A servo motor stands on a slotted aluminium floor and slides 2.5 mm, front to rear, to tension its belt. Its two M4 screws come from above. Nobody can hold nuts underneath, so we want one piece there that provides both threads and moves along.

From the motor's axis, x forward: the M4 screws are on a 46 mm circle at 45° and 225°. The motor's pulley, just under 30 mm across, passes down through the middle and moves with the motor. Two M3 threads in the floor's underside, at x −22, y ±7, can hold the piece up. The belt runs forward from the pulley, with its upper edge 5.8 mm below the floor.

There is room for 32 mm to front and rear and 25 mm to each side. 4,000 a year.

One plate with two tapped holes does it: 3 mm galvanised steel, which gives an M4 screw about four turns of thread. It is cut by laser, then drilled and tapped in a jig.

The plate has to stay up while the motor is off, yet slide when the belt is tensioned. Two M3 screws hold it through slots 3.4 mm wide with 2.5 mm of travel, the same as the motor's. Tight, they clamp the plate and the motor with it, so they are slackened with a key from below before the belt is tensioned, and tightened again afterwards. Plate and screw head together are 6 mm high, more than the 5.8 mm above the belt. That is why these screws sit behind the pulley, where no belt runs.

The 33 mm hole lets the pulley through. The outline, 52 × 46 mm with R4 corners, is longer to the rear for the slots and leaves at least 3 mm of metal round every hole.

The part in CadQuery (millimetres):

```python
"""Nut plate. Under the bay's floor: the threads for motor 5, whose screws go in from above. It slides with the motor when the belt is tensioned."""

from math import cos, radians, sin
import cadquery as cq

CLEAR = {2.5: 2.9, 3: 3.4, 4: 4.5}
MOTOR_PCD = 46
MOTOR_ANGLES = (45, 225)
MOTOR_5_SLIDE = 2.5
NUT_PLATE, NUT_PLATE_T, NUT_PLATE_BORE = (-29, 23, 23, 4), 3, 33  # from the axis of motor 5: rear, front, half width; corner
NUT_PLATE_SCREWS = [(-22, -7), (-22, 7)]  # behind the motor's pulley, clear of the belt


def polar(r, angle, centre=(0, 0)):
    return centre[0] + r * cos(radians(angle)), centre[1] + r * sin(radians(angle))


def circle_of(pcd, angles, centre=(0, 0)):
    return [polar(pcd / 2, a, centre) for a in angles]


MOTOR_SPOTS = circle_of(MOTOR_PCD, MOTOR_ANGLES)

rear, front, half, r = NUT_PLATE
plate = (
    cq.Workplane("XY", origin=(rear, 0, 0))
    .box(front - rear, 2 * half, NUT_PLATE_T, centered=(False, True, False))
    .edges("|Z")
    .fillet(r)
    .faces(">Z")
    .workplane(origin=(0, 0, 0))
    .hole(NUT_PLATE_BORE)
    .pushPoints(NUT_PLATE_SCREWS)
    .slot2D(MOTOR_5_SLIDE + CLEAR[3], CLEAR[3])
    .cutThruAll()
    .pushPoints(MOTOR_SPOTS)
    .hole(4)  # motor screws
)

result = plate
```
